- Lets an optical sensor read the true speed of a shaker's crank, from 40 to 200 rpm.
- The sensor's beam crosses 25.5 mm from the crank's axis. The controller wants at least 10 pulses a second at the lowest speed, with light and dark of equal length.
- It lies flat on the crank's round web, held by two M3 screws at (−7, ±8.5) mm from the axis.
- A post with an 11.5 mm collar stands up from the web at (10, 0).
- Free radius round the axis: 40 mm.
- No load but its own weight. Dry, indoors.
- 3,000 a year.

Ten pulses a second at 40 rpm needs 15 slots a turn. I take 20, which gives 13 pulses a second.

On the beam's circle the pitch is 2π × 25.5 / 20 = 8 mm, so 4 mm slots leave 4 mm of metal, and light and dark are equal. The slots are 7 mm long radially, from 22 to 29 mm, so the beam needn't be placed exactly. A diameter of 62 mm leaves a 2 mm rim that ties the teeth together.

It is flat work with many openings, so it is laser cut from 1 mm DC01 sheet, tumbled to take off the burr and zinc plated. The narrowest metal is the 2 mm rim, twice the thickness.

A 13 mm hole clears the post's collar, and two 3.4 mm holes take the screws.

The part in CadQuery (millimetres):

```python
"""Speed disc."""

import cadquery as cq

THROW = 10
WEB_HOLES = [(-7, -8.5), (-7, 8.5)]
POST_HOLE = 13
DISC_D, DISC_T, DISC_SLOTS, DISC_TRACK, DISC_SLOT_L, DISC_SLOT_W = 62, 1, 20, 25.5, 7, 4
M3_CLEAR = 3.4

disc = (
    cq.Workplane("XY")
    .circle(DISC_D / 2)
    .polarArray(DISC_TRACK, 0, 360, DISC_SLOTS)
    .slot2D(DISC_SLOT_L, DISC_SLOT_W)
    .pushPoints([(THROW, 0)])
    .circle(POST_HOLE / 2)
    .pushPoints(WEB_HOLES)
    .circle(M3_CLEAR / 2)
    .extrude(DISC_T)
)

result = disc
```
